This is the swing arm and gearbox shell of a robot vacuum's left drive wheel; dusty floors, 200,000 a year. Datum: axle axis, x from motor to wheel, z from the wheel's inner face toward the cover.

- Motor: axis (−56, 0), face z = 7, 10 mm boss, two M2.5 at 16 mm, 29.6 mm ring.
- Gear pins, 2 mm: (−43.58, 5.54), (−32.05, −3.66), (−16.65, 2.25). Gears start at z = 10.8, 10, 2.7.
- Axle bush 5 × 9 × 5 from z = −5.2; felt ring 15.4 × 1.5 from −7.4. The wheel's recess is 45 mm across, 8 deep.
- Cover: seam z = 14, six 2.2 mm screws.
- Hinge: 3.96 mm pin at (−58.3, 21.7), between lugs at z = −14.1 and 9.1; 580 N.
- Floor stops, from the pin, along and out of the floor: (−12.4, −3) with the arm at 3.5°, 480 N; (14.4, 3.8) at 28.5°, 90 N.
- Spring: 30 N along +x at (−68, −22.4).

One ABS moulding joins gearbox, motor cup and hinge, so the 580 N crosses no screwed joint. The tray has 1.4 mm sides and a 1.6 mm floor, with a deeper well for the gear beside the wheel.

The knuckle fills the 23 mm between the lugs and bears only 580 / (23 × 3.96) = 6.4 MPa. Its bore is reamed to 4.00 mm, because play there shows enlarged at the wheel. It stands on a box of two cells with 2.4 mm walls, and the box's corners are the toes that meet the stops.

The pin seats are 1.97 mm, so the 2 mm pins press in. The bush sits between eight crush ribs, which forgive the scatter of a moulded pocket.

Against dust, a 44 mm skirt reaches 4 mm into the wheel's recess, and a collar inside it holds the felt. The spring's post is cored, 4.6 mm at its tip, with a finger that keeps the hook on. Under the finger the steel draws toward −z, and a post with one taper all round would catch there, as its radius grows that way by 0.11 mm from z = 13.3 to 7. So that side of the post tapers the other way, from 2.31 mm radius under the finger to 2.2 mm at z = 7.

CAD program (build123d, mm):

```python
"""Left housing."""

import functools
import math
from build123d import *

WALL, DRAFT, LEAD = 1.6, 1, 0.3  # mouldings: wall, draft in degrees, lead-in chamfer
SLOPE = math.tan(math.radians(DRAFT))
STAGES = ((0.4, 21, 47, 0.3), (0.5, 15, 44, 0.3), (0.6, 13, 42, 0.2), (0.8, 11, 31, 0.2))
SHAFT_WAYS = (24, -38.6, 21, -7.7)  # direction from each shaft to the next
CENTRES = [m * (z1 + z2) / 2 for m, z1, z2, _ in STAGES]
SHAFTS = [tuple(-sum(c * f(math.radians(a)) for c, a in zip(CENTRES[k:], SHAFT_WAYS[k:])) for f in (math.cos, math.sin)) for k in range(5)]
MOTOR_AT, AXLE_AT = SHAFTS[0], SHAFTS[4]
GEAR_LEVELS = ((10.8, 13.9, 17.9), (17.7, 14.9, 10), (14.6, 10.2, 2.7))  # wheel's back, wheel's face, pinion's end
OUTPUT_Z = 2.7
END_PLAY = 0.1
PIN_GRIP = 1.97
PIN_BOSS_R = 2.3
PIN_SEATS = ((8, 12), (3, 18), (-1, 18))  # foot and length of each pin
AXLE_D = 5
MAIN_BUSH = (5, 9, 5)
MAIN_BUSH_Z = -5.2
CRUSH_RIBS, CRUSH = 8, 0.05
SEAL_T = 1.5
SEAL_Z = -7.4
COLLAR_BORE, COLLAR_WALL, GREASE_POCKET = 15, 1.2, (9, 1.4)
ARM_L, ARM_R, SIDE = 55, 17.1, 1.4  # between the centres of its round ends; half width at the seam; side wall
WELL_Z = 0.8
BASE_Z = 7
SEAM_Z = 14
WELL_R = 24.6
LIP_H = 0.5
LIP_W = 0.65
SKIRT_R, SKIRT_ROUND, SKIRT_Z = 22, 0.6, -4  # depth
EAR_R = 3.9
COVER_SCREW_L, COVER_PILOT, SCREW_BOSS_R, UNDER_HEAD = 8, 1.6, 2.25, 1.3
SEAT_Z, NOSE_SEAT_Z = 19.3, 16.4
COVER_SCREWS = ((0.4, 15.8, SEAT_Z, 90), (7.2, -15.5, SEAT_Z, -65), (-31.4, 13.2, SEAT_Z, 90), (-21.3, -13.3, SEAT_Z, -90), (-49, -13, SEAT_Z, -90), (-67.8, 1.3, NOSE_SEAT_Z, 175))
CUP_R, CUP_Z = 16.9, -7  # depth
HOOK_AT, HOOK_R, HOOK_WEB, HOOK_TOP, FINGER_L, FINGER_T, FINGER_WAY = (-68, -22.4), 2.3, 2.4, 15.5, 4.6, 2.2, 188
HOOK_ROOT = ((-66, -8), (-54, -13.8))
HOOK_RIBS, HOOK_RIB_Z = ((95, 231), (-10, 263)), 1  # directions of their ends from the post and from the motor
HINGE_AT = (-58.3, 21.7)
HINGE_BORE = 4
KNUCKLE_R, KNUCKLE_START, KNUCKLE_END = 4, -14, 9
TILT_OUT, TRAVEL = 28.5, 25  # angle between arm and floor with the wheel fully out; swing from there
BOX_WALL, CELL_ROUND, TOE_PAD = 2.4, 1, 2.5
RAMP_Y, RAMP_FALL, STRUT_Z = -10.5, 0.55, -3  # the cup's rim and the front strut ramp out to the knuckle's end
FRONT_TOE, REAR_TOE = (-13.2, -3, 172), (15.4, 3.8, 46)  # x of its tip and y of its face as it lies on its stop, from the pin, along and out of the floor; where its strut meets the cup
MOTOR_BOSS = 10
MOTOR_SCREW_R = 8
MOTOR_SCREW_D = 2.5
MOTOR_SEAT_Z = BASE_Z + 1.3  # the screws, coated with thread lock, enter the motor by 2.7 of the 3 mm allowed
FLUX_RING_D = 29.6


def polar(r, angle, about=(0, 0)):
    return about[0] + r * math.cos(math.radians(angle)), about[1] + r * math.sin(math.radians(angle))


def turned(profile, at=(0, 0), mode=Mode.ADD, rounds=()):
    """Revolves (r, z) corners about z at a place; rounds are (corner's index, radius)."""
    with BuildSketch(Plane.XZ) as section:
        Polygon(*profile, align=None)
        for k, radius in rounds:
            fillet(section.vertices().sort_by_distance((*profile[k], 0))[0], radius)
    add(Pos(*at) * revolve(section.sketch, Axis.Z, mode=Mode.PRIVATE), mode=mode)


def post(at, r, root, tip, mode=Mode.ADD):
    """A drafted boss or core of radius r at its tip."""
    turned([(0, root), (r + SLOPE * abs(tip - root), root), (r, tip), (0, tip)], at, mode)


def bore(at, d, mouth, end, drafted=False):
    """A hole with a lead-in, of diameter d at its end."""
    way, r = math.copysign(LEAD, end - mouth), d / 2 + drafted * 0.6 * SLOPE * abs(end - mouth)
    turned([(0, mouth), (r + LEAD, mouth), (r, mouth + way), (d / 2, end), (0, end)], at, Mode.SUBTRACT)


def bush_seat(d, mouth, end):
    """A drafted pocket on the axle, with straight crush ribs that grip the bush."""
    bore(AXLE_AT, d + 0.1, mouth, end, drafted=True)
    start = mouth + math.copysign(2 * LEAD, end - mouth)
    with BuildSketch(Plane.XY.offset(end), mode=Mode.PRIVATE) as ribs:
        with PolarLocations(d / 2, CRUSH_RIBS):
            Rectangle(1, 1)
        Circle(d / 2 - CRUSH, mode=Mode.SUBTRACT)
    extrude(ribs.sketch, start - end, dir=(0, 0, 1))


def drawn(sketch, root, tip, mode=Mode.ADD, draft=DRAFT):
    """Extrudes a sketch along z from its root, narrowing toward its tip."""
    prism = Solid.extrude(Pos(0, 0, root) * sketch.face(), (0, 0, tip - root))
    sides = prism.faces().filter_by(lambda f: abs(f.normal_at().Z) < 0.5)
    add(prism.draft(sides, Plane((0, 0, root), z_dir=(0, 0, tip - root)), draft), mode=mode)


def bar(a, b, width):
    """A rib in plan, with round ends."""
    with BuildSketch(mode=Mode.PRIVATE) as plan:
        SlotCenterPoint(((a[0] + b[0]) / 2, (a[1] + b[1]) / 2), b, width)
    return plan.sketch


def arm_outline(inset):
    """The gearbox in plan at its seam, with an ear at each of the two screws beside the axle."""
    with BuildSketch(mode=Mode.PRIVATE) as plan:
        with Locations((-ARM_L / 2, 0)):
            SlotCenterToCenter(ARM_L, 2 * (ARM_R - inset))
        with Locations(*(s[:2] for s in COVER_SCREWS[:2])):
            Circle(EAR_R - inset)
        corners = [v for v in plan.vertices() if any(abs(math.dist((v.X, v.Y), s[:2]) - EAR_R + inset) < 1e-4 for s in COVER_SCREWS[:2])
                   and abs(math.hypot(max(v.X, 0), v.Y) - ARM_R + inset) < 1e-4]
        fillet(corners, 1.2 + inset)
    return plan.sketch


def gear_room(inset):
    """The inside in plan, less the screw bosses, which are joined to the walls."""
    with BuildSketch(mode=Mode.PRIVATE) as plan:
        with Locations((-ARM_L / 2, 0)):
            SlotCenterToCenter(ARM_L, 2 * (ARM_R - inset))
        for x, y, _, way in COVER_SCREWS:
            add(bar((x, y), polar(6, way, (x, y)), 2 * SCREW_BOSS_R + 0.2), mode=Mode.SUBTRACT)
    return plan.sketch


def on_arm(x, y, tilt):
    """Where a point given from the pin, along and out of the floor, lies on the arm at that tilt."""
    return polar(math.hypot(x, y), math.degrees(math.atan2(y, x)) - tilt, HINGE_AT)


def box_walls():
    """Centre lines of the hinge box's front and rear wall, from the knuckle over the toe to the motor cup."""
    half, tilt_in = BOX_WALL / 2, TILT_OUT - TRAVEL
    (front_x, front_y, front_way), (rear_x, rear_y, rear_way) = FRONT_TOE, REAR_TOE
    front = [HINGE_AT, on_arm(front_x + TOE_PAD, front_y - half, tilt_in), on_arm(front_x, front_y - half, tilt_in), polar(CUP_R - half, front_way, MOTOR_AT)]
    rear = [on_arm(0, rear_y - half, TILT_OUT), on_arm(rear_x, rear_y - half, TILT_OUT), polar(CUP_R - half, rear_way, MOTOR_AT)]
    return front, rear


def box_outline():
    front, rear = box_walls()
    with BuildSketch(mode=Mode.PRIVATE) as plan:
        Polygon(*rear[::-1], *front, MOTOR_AT, align=None)
        offset(amount=BOX_WALL / 2)
        with Locations(HINGE_AT):
            Circle(KNUCKLE_R)
        fillet(plan.vertices().sort_by_distance((*polar(KNUCKLE_R, 175, HINGE_AT), 0))[0], 5)
    return plan.sketch


def box_cell(wall):
    """The hollow between one of those walls and the cup, with round corners."""
    with BuildSketch(mode=Mode.PRIVATE) as plan:
        Polygon(*wall, MOTOR_AT, align=None)
        offset(amount=-BOX_WALL / 2 - CELL_ROUND, kind=Kind.INTERSECTION)
        for at, r in ((MOTOR_AT, CUP_R + 0.1), (HINGE_AT, KNUCKLE_R + 0.2)):
            with Locations(at):
                Circle(r + CELL_ROUND, mode=Mode.SUBTRACT)
        offset(amount=CELL_ROUND)
    return plan.sketch


def cut_ramp(rim):
    """Cuts all beyond a rim away, but for the ramp that carries the knuckle."""
    with BuildSketch(Plane((*HINGE_AT, 0), polar(1, 90 - TILT_OUT), polar(1, -TILT_OUT)), mode=Mode.PRIVATE) as waste:
        Polygon((-40, rim), (RAMP_Y - RAMP_FALL * (rim - KNUCKLE_START), rim), (RAMP_Y, KNUCKLE_START), (-40, KNUCKLE_START), align=None)
    extrude(waste.sketch, 32, both=True, mode=Mode.SUBTRACT)


@functools.cache
def make_left_housing():
    floor, well_floor, lip_top = BASE_Z + WALL, WELL_Z + WALL, SEAM_Z + LIP_H
    with BuildPart() as room:
        drawn(gear_room(SIDE), lip_top, well_floor, draft=0.6 * DRAFT)
        turned([(WELL_R - SIDE - 0.15, well_floor), (WELL_R - SIDE, floor), (90, floor), (90, well_floor)], mode=Mode.SUBTRACT)
    with BuildPart() as housing:
        # Tray, with a well for the last stage
        drawn(arm_outline(-SLOPE * 0.6 * (SEAM_Z - WELL_Z)), WELL_Z, SEAM_Z, draft=0.6 * DRAFT)
        turned([(WELL_R - 0.15, WELL_Z), (WELL_R, BASE_Z), (90, BASE_Z), (90, WELL_Z)], mode=Mode.SUBTRACT)
        drawn(arm_outline(SIDE - LIP_W), SEAM_Z, lip_top)
        # Skirt that runs in the wheel's recess, and its ribs
        turned([(0, well_floor), (SKIRT_R, well_floor), (SKIRT_R - 0.12, SKIRT_Z), (SKIRT_R - 1.4, SKIRT_Z), (SKIRT_R - 1.52, WELL_Z), (0, WELL_Z)], rounds=[(1, SKIRT_ROUND)])
        for way in range(28, 360, 72):
            drawn(bar(polar(6, way), polar(SKIRT_R - 1, way), 1.1), WELL_Z, WELL_Z - 3)
        # Motor cup and hinge box; a web at the floor closes the box's cells
        cup = FLUX_RING_D / 2 + 0.1
        drawn(box_outline(), BASE_Z, KNUCKLE_END)
        add(room.part, mode=Mode.SUBTRACT)
        drawn(box_outline(), BASE_Z, KNUCKLE_START, draft=0.6 * DRAFT)
        cut_ramp(STRUT_Z)
        turned([(0, BASE_Z), (CUP_R + 0.15, BASE_Z), (CUP_R - 0.07, KNUCKLE_START), (0, KNUCKLE_START)], MOTOR_AT)
        turned([(0, BASE_Z), (cup, BASE_Z), (cup + 0.22, KNUCKLE_START + 0.4), (cup + 0.5, KNUCKLE_START), (0, KNUCKLE_START)], MOTOR_AT, Mode.SUBTRACT)
        cut_ramp(CUP_Z)
        with Locations((*MOTOR_AT, CUP_Z)):
            Cone(cup + 0.5, cup, 0.7, 180, rotation=(0, 0, 180 - TILT_OUT), align=None, mode=Mode.SUBTRACT)
        for wall in box_walls():
            drawn(box_cell(wall), KNUCKLE_START, BASE_Z, Mode.SUBTRACT, 0.6 * DRAFT)
        for mouth in (KNUCKLE_START, KNUCKLE_END):
            bore(HINGE_AT, HINGE_BORE, mouth, (KNUCKLE_START + KNUCKLE_END) / 2)
        # Spring lever, post and retaining finger
        with BuildSketch(mode=Mode.PRIVATE) as lever:
            Polygon(HOOK_ROOT[0], polar(HOOK_R - 0.2, 135, HOOK_AT), polar(HOOK_R - 0.2, -50, HOOK_AT), HOOK_ROOT[1], align=None)
            with Locations((-ARM_L, 0)):
                Circle(ARM_R - SIDE / 2, mode=Mode.SUBTRACT)
        drawn(lever.sketch, BASE_Z, BASE_Z + HOOK_WEB)
        for at_post, at_cup in HOOK_RIBS:
            drawn(bar(polar(HOOK_R - 0.6, at_post, HOOK_AT), polar(CUP_R - 0.5, at_cup, MOTOR_AT), 1.3), BASE_Z, HOOK_RIB_Z)
        turned([(0, BASE_Z), (HOOK_R + 0.15, BASE_Z), (HOOK_R, HOOK_TOP), (0, HOOK_TOP)], HOOK_AT, rounds=[(2, 0.6)])
        # Under the finger the steel draws toward -z, so that side of the post narrows that way
        with BuildSketch(mode=Mode.PRIVATE) as relief:
            Polygon(HOOK_AT, polar(6, FINGER_WAY - 45, HOOK_AT), polar(6, FINGER_WAY + 45, HOOK_AT), align=None)
            with Locations(HOOK_AT):
                Circle(HOOK_R - 0.1, mode=Mode.SUBTRACT)
        drawn(relief.sketch, BASE_Z, HOOK_TOP - FINGER_T, Mode.SUBTRACT)
        post(HOOK_AT, 0.9, BASE_Z, HOOK_TOP - WALL, Mode.SUBTRACT)
        finger_tip = polar(FINGER_L, FINGER_WAY, HOOK_AT)
        with BuildSketch(mode=Mode.PRIVATE) as finger:
            add(bar(HOOK_AT, finger_tip, FINGER_T))
            Polygon(polar(HOOK_R - 0.2, FINGER_WAY - 65, HOOK_AT), finger_tip, polar(HOOK_R - 0.2, FINGER_WAY + 65, HOOK_AT), align=None)
        drawn(finger.sketch, HOOK_TOP - FINGER_T, HOOK_TOP - 0.2)
        post(finger_tip, 0.9, HOOK_TOP - FINGER_T, HOOK_TOP - FINGER_T - 1.4)
        # Motor face: 10 mm pilot, two M2.5 at 16 mm
        bore(MOTOR_AT, MOTOR_BOSS + 0.1, BASE_Z, floor)
        screws = [polar(MOTOR_SCREW_R, way, MOTOR_AT) for way in (90, -90)]
        drawn(bar(*screws, 5.4), floor, MOTOR_SEAT_Z, Mode.SUBTRACT)
        with Locations(*(Pos(*at, floor) for at in screws)):
            Hole(MOTOR_SCREW_D / 2 + 0.15, WALL)
        # Seats of the gear pins
        for at, levels, (foot, _), under in zip(SHAFTS[1:], GEAR_LEVELS, PIN_SEATS, (BASE_Z, BASE_Z, WELL_Z)):
            post(at, PIN_BOSS_R, under + WALL, min(levels) - END_PLAY)
            if foot < under:
                post(at, PIN_BOSS_R, under, foot - 1.2)
            bore(at, PIN_GRIP, min(levels) - END_PLAY, foot)
        # Bush seat, the collar that holds the felt, and the output gear's thrust ring round a pocket of grease
        collar, felt_seat = COLLAR_BORE / 2, SEAL_Z + SEAL_T
        post(AXLE_AT, MAIN_BUSH[1] / 2 + WALL, WELL_Z, felt_seat)
        turned([(collar - 0.1, WELL_Z), (collar + COLLAR_WALL + 0.2, WELL_Z), (collar + COLLAR_WALL + 0.05, SEAL_Z - 0.1), (collar + LEAD, SEAL_Z - 0.1), (collar, SEAL_Z - 0.1 + LEAD)])
        post(AXLE_AT, GREASE_POCKET[0] / 2 + 1.6, well_floor, OUTPUT_Z - END_PLAY)
        bush_seat(MAIN_BUSH[1], felt_seat, MAIN_BUSH_Z + MAIN_BUSH[2])
        bore(AXLE_AT, GREASE_POCKET[0], OUTPUT_Z - END_PLAY, OUTPUT_Z - END_PLAY - GREASE_POCKET[1])
        with Locations((0, 0, OUTPUT_Z)):
            Hole(AXLE_D / 2 + 0.5, 4)
        # Screw bosses; the two tall ones are cored from below
        for x, y, seat, _ in COVER_SCREWS:
            post((x, y), SCREW_BOSS_R, lip_top, seat - UNDER_HEAD)
            bore((x, y), COVER_PILOT, seat - UNDER_HEAD, max(seat - COVER_SCREW_L - 1.5, BASE_Z + 0.9), drafted=True)
        for x, y, *_ in COVER_SCREWS[:2]:
            post((x, y), 1.5, WELL_Z, floor, Mode.SUBTRACT)
    return housing.part


result = make_left_housing()
```
